Water must not get from a mower's top console into the electronics below. The console's lower side has a closed wall, and your seal goes between its edge and the flat plastic roof of the housing. The machine is hosed down (IP56) and stands in sun for years.

Looking down, with x from the centreline and y from the drive axle, the wall's outer edge is symmetrical: x ±68 from y −168 to −141, ±43 to −99, ±68 to −81, and ±43 to −23. Outer corners have 7 mm radii, inner ones 3 mm. The edge is 2 mm wide. Four screws inside the wall, at x ±59, y −150 and −90, pull the console down until its bosses touch the roof; the wall then stands 2 mm above it. Two open, wet sockets lie in the waists at x ±59, y −122. The seal must stay on the console when that is lifted off. 10,000 a year.

Four screws have to close a wall more than 600 mm long, and between them the plastic can bow. Solid rubber would push too hard for that. Closed-cell EPDM foam yields easily, keeps water out of its cells and stands weather.

I take it 3 mm thick. The bosses stop the console at 2 mm, so the foam is always squeezed by a third, whatever the screwdriver does.

The strip is 5.5 mm wide and follows the wall through both waists, which keeps the wet sockets outside and the screw holes inside. The 2 mm edge lands with about 1.6 mm of foam outside it and 2 mm inside, so a small error in placing does no harm.

A steel-rule die cuts the ring in one piece from sheet. It has no joint that could leak, and the die is cheap. It is glued to the wall's edge, so it comes away with the console.

CAD program (build123d, mm):

```python
"""Console gasket."""

import math
from build123d import *

def both(points):
    """The points and their mirror images in x."""
    return [*points, *((-p[0], *p[1:]) for p in reversed(points) if p[0])]


def four(x, y):
    return [(x, y), (-x, y), (-x, -y), (x, -y)]


def oblong(x0, x1, y0, y1, r=0):
    return [(x1, y0, r), (x1, y1, r), (x0, y1, r), (x0, y0, r)]


TAPPING = {2.2: (4.2, 1.8, 1.75, 5.0, 2.6), 2.9: (5.5, 2.4, 2.3, 6.2, 3.3), 3.5: (6.6, 2.9, 2.7, 7.5, 4.0), 4.2: (8.0, 3.5, 3.3, 8.8, 4.7)}
GASKET_T = 1.6
FOAM_T = 3
DRIVE_FLANGE = oblong(-31, 31, -31, 31, 7)
DRIVE_SCREWS = four(24, 24)
GEARMOTOR_D = 42
CAMERA_CASE = oblong(-57, 57, -18, 18, 14)
CASE_SCREWS = four(29, 11.5)


def keypad_well(g=0):
    """The outer edge of the console's wall, which takes in the four screws, moved outward by g."""
    wide, narrow, convex, concave = 68 + g, 43 + g, 7 + g, 3 - g
    return both([(wide, -168 - g, convex), (wide, -141 + g, convex), (narrow, -141 + g, concave), (narrow, -99 - g, concave), (wide, -99 - g, convex), (wide, -81 + g, convex), (narrow, -81 + g, concave), (narrow, -23 + g, convex)])


BATTERY_BAY = oblong(-80, 80, -34, 34, 8)
BATTERY_COVER, COVER_SCREWS = oblong(-98, 98, -52, 52, 10), four(89, 43) + four(30, 43)
COVER_COLLAR = 8
GASKET_EYES = [(25.2, 14.8, 1), (25.2, 7.7, 3.3), (32.8, 7.7, 3.3), (32.8, 14.8, 1), (53.5, 14.8, 10.5)]  # round the camera housing's screws
GASKETS = {
    "battery": (BATTERY_COVER, BATTERY_BAY, COVER_SCREWS, COVER_COLLAR + 0.4, FOAM_T),
    "console": (keypad_well(1.5), keypad_well(-4), (), 0, FOAM_T),
    "drive": (DRIVE_FLANGE, GEARMOTOR_D + 1, DRIVE_SCREWS, TAPPING[4.2][3] + 0.6, GASKET_T),
    "camera": (CAMERA_CASE, both([(x, -y, r) for x, y, r in GASKET_EYES] + GASKET_EYES[::-1]), CASE_SCREWS, 3, GASKET_T),
}


def outline(corners, z=0, grow=0):
    """A closed wire through corners (x, y) or (x, y, radius), counter-clockwise, moved outward by grow; z is a height, or a slope's height at y."""
    flat, runs, high = [Vector(c[0], c[1]) for c in corners], [], lambda p: Vector(p.X, p.Y, z(p.Y) if callable(z) else z)
    for k, here in enumerate(flat):
        come, go = (here - flat[k - 1]).normalized(), (flat[(k + 1) % len(flat)] - here).normalized()
        turn = math.atan2(come.cross(go).Z, come.dot(go))
        out = Vector(come.Y + go.Y, -come.X - go.X).normalized()
        tip = here + out * (grow / math.cos(turn / 2))
        r = max(corners[k][2] + math.copysign(1, turn) * grow, 0.3) if len(corners[k]) > 2 and corners[k][2] else 0
        leg = r * abs(math.tan(turn / 2))
        runs.append((tip - come * leg, tip - out * math.copysign(r / math.cos(turn / 2) - r, turn), tip + go * leg) if r else (tip,))
    edges, runs = [], [[high(p) for p in run] for run in runs]
    for run, after in zip(runs, runs[1:] + runs[:1]):
        edges += [Edge.make_three_point_arc(*run)] if len(run) > 1 else []
        edges.append(Edge.make_line(run[-1], after[0]))
    return Wire(edges)


def gasket(outside, inside, holes, hole, thickness):
    """A flat gasket from z = 0 up; inside is an outline or a diameter."""
    with BuildPart() as flat:
        with BuildSketch():
            add(Face(outline(outside)))
            add(Face(outline(inside)), mode=Mode.SUBTRACT) if isinstance(inside, list) else Circle(inside / 2, mode=Mode.SUBTRACT)
            for at in holes:
                with Locations(at):
                    Circle(hole / 2, mode=Mode.SUBTRACT)
        extrude(amount=thickness)
    return flat.part


result = gasket(*GASKETS['console'])
```
